The battery door of a forklift has no hinges. Two of these parts, on the door's back near its foot, hook it into the opening. The door weighs about 5 kg. Once unscrewed at the top it leans out by 6°, and is then lifted off.

Datum: the lower edge of the opening and the inner face of the side wall. The wall is 8 mm thick. The door is a 3 mm sheet, flush with the wall's outside, so its back lies 5 mm outside the datum face; its lower edge is 1.5 mm above the opening's. Inside, right behind each hook, a battery rail ends 20 mm from the wall, with its top 1 mm above the opening's edge. The chassis floor is 83 mm below that edge.

The closed door must not rattle inward or outward at its foot. 400 a year.

Everything happens in the 20 mm between wall and rail, so the outline does the work. A 6 mm S235 plate, laser cut and welded on edge to about 48 mm of the door's back, needs no bending.

A step 5.5 mm deep rests on the opening's lower edge and carries the door. Below it the tongue hangs 58 mm down behind the wall, with 0.5 mm of play to the wall in front and 0.5 mm to the rail's end at the top of its back. That keeps the closed door's foot in place both ways, but steel alone would leave it 1 mm to move, and it would rattle. So a strip of soft sponge rubber, 6 mm wide, 25 mm long and 1.5 mm thick, is glued to the lower half of the tongue's front after painting. Squeezed to 1 mm, it presses the tongue against the rail, and the door's foot then stands 0.5 mm further in than the wall's outside. Halfway down, the tongue is 29 x tan 6.5° = 3.3 mm slimmer than at its top, which leaves room for the strip to pass the opening's edge when the door is lifted off.

When the door leans out by 6°, the tip swings inward by 58 x sin 6° = 6 mm. The tongue's back therefore slopes away from the rail by 6.5°, which gives 6.6 mm at the tip. So the door is free to lean by 6°, and with the play used up the rail stops it from falling further at nearly 8°. The tip's corners are rounded to 3 mm, so it finds its way back into the gap.

CAD program (build123d, mm):

```python
"""Door tongue. x runs outward from the truck's middle, y up from the ground, and the plate's thickness along z.
The opening's lower edge is at y = 170, and the wall's inner face at x = 497.
After painting, a strip of sponge rubber 1.5 thick is glued to the lower half of the front, against rattling.
"""

import math
from build123d import *

HALF_W, WALL_T = 505, 8
WALL_IN = HALF_W - WALL_T
DOOR = (-542, -237, 170, 851)
DOOR_T = 3
DOOR_BACK = HALF_W - DOOR_T
TONGUE_T, TONGUE_DROP, DOOR_LEAN = 6, 58, 6  # the last is the angle by which the unscrewed door must be free to lean out on its tongues
RAIL_END = WALL_IN - 20


def outline(points, plane=Plane.XY):
    """A closed figure; a third number rounds that corner."""
    with BuildSketch() as figure:
        Polygon(*[p[:2] for p in points], align=None)
        for p in points:
            if len(p) > 2:
                fillet(figure.vertices().sort_by_distance((*p[:2], 0))[0], p[2])
    face = figure.face()
    return plane * (face if face.normal_at().Z > 0 else -face)


z, back = DOOR[2], RAIL_END + 0.5
with BuildPart() as p:
    extrude(outline([(DOOR_BACK, z), (WALL_IN - 0.5, z), (WALL_IN - 0.5, z - TONGUE_DROP, 3), (back + TONGUE_DROP * math.tan(math.radians(DOOR_LEAN + 0.5)), z - TONGUE_DROP, 3),
                     (back, z), (back, z + 18), (DOOR_BACK, z + 50)]), TONGUE_T)

result = p.part
```
